Middle section of a sealed servo, 3,000 a year. x runs from the output axis toward the motor; heights are from the servo's base.
- Neighbours: base section below 12.1, lid above 28. Both are 40 x 20, centred at x 10, with round-ended rooms 37.8 x 17.8. Four M2 screws pass through on 35.5 x 15.4. At each seam an O-ring of 0.5 cord lies round this part's lip, in a rebate 0.6 wide and 0.4 deep in the neighbour.
- Output bearing 13 x 3.5: x 0, underside 22.4, 360 N. Output wheel 17.5 across, from 29.4 up.
- Pin bush 4.02 x 2: x 11.2, top 26.3, 285 N.
- Gear bush 3.02 x 2.4: x 20.5, top 32.6. A bell bored 7 turns round it, down to 27.6. The bell's wheel, 14.88 across, turns at 27.6 to 29.1.
- Motor 16 x 20: x 19.15, face 23.9, pilot 5, M1.6 threads at y ±5. Its pinion, 2.94 across, ends at 27.7 and drives a wheel 14.05 across at x 11.2, height 26.3 to 27.3.
- Sensor: x 0, face 20, pilot 4, M1.6 screws at y ±5.5.
- Board-post spigots 2.02 x 2.6: x 5.8, y ±5.9, shoulders at 20.

Motor, sensor and gears all locate here, so one block of 6061-T6 is milled from both sides, and no joint comes between these seats.

A deck at 26 parts the two rooms. Over the motor it is 2.1 thick, with a 5.02 recess for the pilot. The bearing is pressed into a 12.99 bore, 0.1 below the deck's face. The pin bush's seat overlaps the motor pocket in plan and keeps a floor of 0.4.

The gear bush must stand above the motor pinion, so a post 6.4 across rises to 32.4, 0.3 inside the turning bell. A 3.4 hole from below houses the pinion. One side of the post is cut away, 0.2 clear of the wheel. Behind the bush, a ledge stops it and a sump catches chips.

The lower lip is 1 high. The upper one rises 4.4, 0.02 clear a side, to guide the lid before pin and bearing enter; under the output wheel it drops to 1, leaving 0.4 below the teeth. So the tall part doesn't stop the lid from sliding toward the motor, and the lid is held toward the output as it goes on.

The model, in build123d:

```python
"""Middle case. Here x is from the middle of the body, so the output axis is at x = -10; heights are from the servo's base."""

from build123d import *

LENGTH, WIDTH, CORNER_R = 40, 20, 2
LOWER_SEAM, UPPER_SEAM = 12.1, 28
OUTPUT_X = -10
SCREW_PITCH = (35.5, 15.4)
EDGE_CHAMFER = 0.3
LEAD_IN = 0.2
SEAM_CHAMFER = 0.1
M1_6 = (1.6, 0.35, 1.8)
M2 = (2, 0.4, 2.2)
CAVITY_R, LIP_PLAY, LOWER_LIP_PLAY, LIP_H = 8.9, 0.02, 0.06, 1
LIP_STEP_X = -5.6  # from here on the upper lip is as tall as the hood: it lines the lid up before pins and bearing enter
DECK_UNDER, DECK_Z, DECK_R = 23.9, 26, 8.1
BAY_Z, BAY_R, BAY_CORNER_R, PARTITION = 20, 8, 3.2, 1.2
HOOD_D, HOOD_Z, HOOD_PLAY = 6.4, 32.4, 0.2
PINION_HOLE_D, PINION_HOLE_Z = 3.4, 28.1
STAGES = [(0.3, 7, 46, 0.6), (0.3, 13, 49, 0.7), (0.3, 11, 51, 0.5), (0.4, 13, 43, 0.6)]
WHEEL_ADDENDA = (1.02, 1, 1, 0.95)
PRESSURE_ANGLES, BACKLASHES = (20, 20, 25, 25), (0.015, 0.015, 0.015, 0.01)  # degrees; mm a gear
CENTRES = [m * (small + large) / 2 for m, small, large, _ in STAGES]
CENTRE_X = OUTPUT_X + CENTRES[3]
SECOND_X = CENTRE_X + CENTRES[2]
MOTOR_X = CENTRE_X + CENTRES[0]


def gear(stage, teeth, shift, addendum):
    """The sizes that a hob is set to, with the tip and root diameters."""
    module = STAGES[stage][0]
    return {"module": module, "teeth": teeth, "shift": shift, "pressure_angle": PRESSURE_ANGLES[stage], "backlash": BACKLASHES[stage],
            "tip": module * (teeth + 2 * (addendum + shift)), "root": module * (teeth + 2 * (shift - 1.25))}


FIRST_WHEEL, SECOND_WHEEL, THIRD_WHEEL, OUTPUT_WHEEL = (gear(k, z, -x, WHEEL_ADDENDA[k]) for k, (_, _, z, x) in enumerate(STAGES))
LIGHT_PRESS = 0.01
BREAK = 0.1
GEAR_GAP = 0.3
PIN_BUSH, JOURNAL_BUSH, BUSH_PROUD = (2.5, 4, 2), (2, 3, 2.4), 0.2  # bore, seat, length; pressing closes a bore by 0.01, to a push fit on the pin
SEAT_LEDGE, SUMP_H = 0.3, 0.6  # in lid and hood the bush seats are reamed down to a ledge, with a sump for the chips behind it
PIN_ROOM_D, SUMP_D = (seat - 2 * SEAT_LEDGE for _, seat, _ in (PIN_BUSH, JOURNAL_BUSH))
FIRST_Z = DECK_Z + GEAR_GAP
DECK_SEAT_Z = FIRST_Z - PIN_BUSH[2]
SECOND_PINION_Z = HOOD_Z + BUSH_PROUD
HOOD_SEAT_Z = SECOND_PINION_Z - JOURNAL_BUSH[2]
BEARING_D = 13
BEARING_W = 3.5
RELIEF_D, RELIEF_H = 11.4, 0.3  # clears the inner ring and the shaft's end
DECK_BORE_D = BEARING_D - LIGHT_PRESS
OUTPUT_Z = DECK_Z - BREAK - BEARING_W
MOTOR_D = 16
MOTOR_PLAY = 0.1
MOTOR_PILOT_D = 5
MOTOR_PILOT_H = 0.7
MOTOR_SCREW_PITCH = 10
POT_SCREW_PITCH = 11
POT_PILOT_D = 4
PILOT_PLAY = 0.02
POST_X = -4.2
POST_PITCH = 11.8
SPIGOT_D = 2
SPIGOT_HOLE = 3
SPIGOT_DRILL = (1.85, 3.6)
UP = (Align.CENTER, Align.CENTER, Align.MIN)
SCREWS = [(sx * SCREW_PITCH[0] / 2, sy * SCREW_PITCH[1] / 2) for sx, sy in ((-1, -1), (1, -1), (1, 1), (-1, 1))]
MOTOR_SCREWS = [(MOTOR_X, s * MOTOR_SCREW_PITCH / 2) for s in (-1, 1)]
POT_SCREWS = [(OUTPUT_X, s * POT_SCREW_PITCH / 2) for s in (-1, 1)]
POSTS = [(POST_X, s * POST_PITCH / 2) for s in (-1, 1)]


def level(z):
    return Plane.XY.offset(z)


def edges_at(part, z):
    return part.edges().filter_by(lambda e: abs(e.bounding_box().min.Z - z) + abs(e.bounding_box().max.Z - z) < 1e-3)


def rim(part, z, d, x=0, y=0):
    """The circular edge of diameter d at height z."""
    return edges_at(part, z).filter_by(GeomType.CIRCLE).filter_by(lambda e: abs(2 * e.radius - d) < 1e-3 and (e.arc_center - Vector(x, y, z)).length < 1e-3)


def prism(sketch, low, high, mode=Mode.ADD):
    extrude(level(low) * sketch, amount=high - low, dir=(0, 0, 1), mode=mode)


def chamfered(sketch, low, high, below=0.0, above=0.0):
    """A plate with its lower and upper edges chamfered."""
    with BuildPart(mode=Mode.PRIVATE) as plate:
        prism(sketch, low, high)
        for z, size in ((low, below), (high, above)):
            if size:
                chamfer(edges_at(plate, z), size)
    return plate.part


def bore(d, low, high, *places):
    with Locations(*[(x, y, low) for x, y in places or [(0, 0)]]):
        Cylinder(d / 2, high - low, align=UP, mode=Mode.SUBTRACT)


def body_outline():
    with BuildSketch(mode=Mode.PRIVATE) as outline:
        RectangleRounded(LENGTH, WIDTH, CORNER_R)
    return outline.sketch


def stadium(r):
    """The shape of the rooms, lips and seals: round about the output, and the same at the other end."""
    with BuildSketch(mode=Mode.PRIVATE) as outline:
        SlotCenterToCenter(-2 * OUTPUT_X, 2 * r)
    return outline.sketch


def bay_outline():
    """The room for sensor and wires, up to the curved partition round the motor."""
    with BuildSketch(mode=Mode.PRIVATE) as bay:
        with Locations(((OUTPUT_X + MOTOR_X) / 2, 0)):
            SlotCenterToCenter(MOTOR_X - OUTPUT_X, 2 * BAY_R)
        with Locations((MOTOR_X, 0)):
            Circle((MOTOR_D + MOTOR_PLAY) / 2 + PARTITION, mode=Mode.SUBTRACT)
        fillet(bay.vertices().group_by(Axis.X)[-1], BAY_CORNER_R)
    return bay.sketch


def hood_outline():
    """The post over the motor pinion that carries the second gear, cut back for the first wheel."""
    with BuildSketch(mode=Mode.PRIVATE) as hood:
        with Locations((SECOND_X, 0)):
            Circle(HOOD_D / 2)
        with Locations((CENTRE_X, 0)):
            Circle(FIRST_WHEEL["tip"] / 2 + HOOD_PLAY, mode=Mode.SUBTRACT)
    return hood.sketch


lip = stadium(CAVITY_R - LIP_PLAY)
with BuildPart() as upper_lip:
    add(chamfered(lip, UPPER_SEAM, HOOD_Z, above=EDGE_CHAMFER))
    with Locations((LIP_STEP_X, 0, UPPER_SEAM + LIP_H)):  # low under the output wheel
        Box(LENGTH, WIDTH, HOOD_Z, align=(Align.MAX, Align.CENTER, Align.MIN), mode=Mode.SUBTRACT)
with BuildPart() as case:
    add(chamfered(body_outline(), LOWER_SEAM, UPPER_SEAM, SEAM_CHAMFER, SEAM_CHAMFER))
    add(chamfered(stadium(CAVITY_R - LOWER_LIP_PLAY), LOWER_SEAM - LIP_H, LOWER_SEAM, below=EDGE_CHAMFER))
    add(upper_lip.part)
    prism(stadium(DECK_R), DECK_Z, HOOD_Z, Mode.SUBTRACT)
    prism(bay_outline(), LOWER_SEAM - LIP_H, BAY_Z, Mode.SUBTRACT)
    bore(MOTOR_D + MOTOR_PLAY, LOWER_SEAM - LIP_H, DECK_UNDER, (MOTOR_X, 0))
    prism(hood_outline(), DECK_Z, HOOD_Z)
    for d, low in ((DECK_BORE_D, OUTPUT_Z), (RELIEF_D, OUTPUT_Z - RELIEF_H), (POT_PILOT_D + PILOT_PLAY, BAY_Z)):
        bore(d, low, DECK_Z, (OUTPUT_X, 0))
    bore(M1_6[0], BAY_Z, OUTPUT_Z, *POT_SCREWS)
    bore(SPIGOT_D, BAY_Z, BAY_Z + SPIGOT_HOLE, *POSTS)
    bore(SPIGOT_DRILL[0], BAY_Z, BAY_Z + SPIGOT_DRILL[1], *POSTS)
    bore(MOTOR_PILOT_D + PILOT_PLAY, DECK_UNDER, DECK_UNDER + MOTOR_PILOT_H + BREAK, (MOTOR_X, 0))
    bore(PINION_HOLE_D, DECK_UNDER, PINION_HOLE_Z, (MOTOR_X, 0))
    bore(M1_6[2], DECK_UNDER, DECK_Z, *MOTOR_SCREWS)
    bore(PIN_BUSH[1], DECK_SEAT_Z, DECK_Z, (CENTRE_X, 0))
    bore(JOURNAL_BUSH[1], HOOD_SEAT_Z, HOOD_Z, (SECOND_X, 0))
    bore(SUMP_D, HOOD_SEAT_Z - SUMP_H, HOOD_Z, (SECOND_X, 0))
    chamfer(rim(case, DECK_Z, PIN_BUSH[1], CENTRE_X) + rim(case, HOOD_Z, JOURNAL_BUSH[1], SECOND_X), LEAD_IN)
    chamfer(rim(case, DECK_Z, DECK_BORE_D, OUTPUT_X), EDGE_CHAMFER)
    bore(M2[2], LOWER_SEAM, UPPER_SEAM, *SCREWS)

result = case.part
```
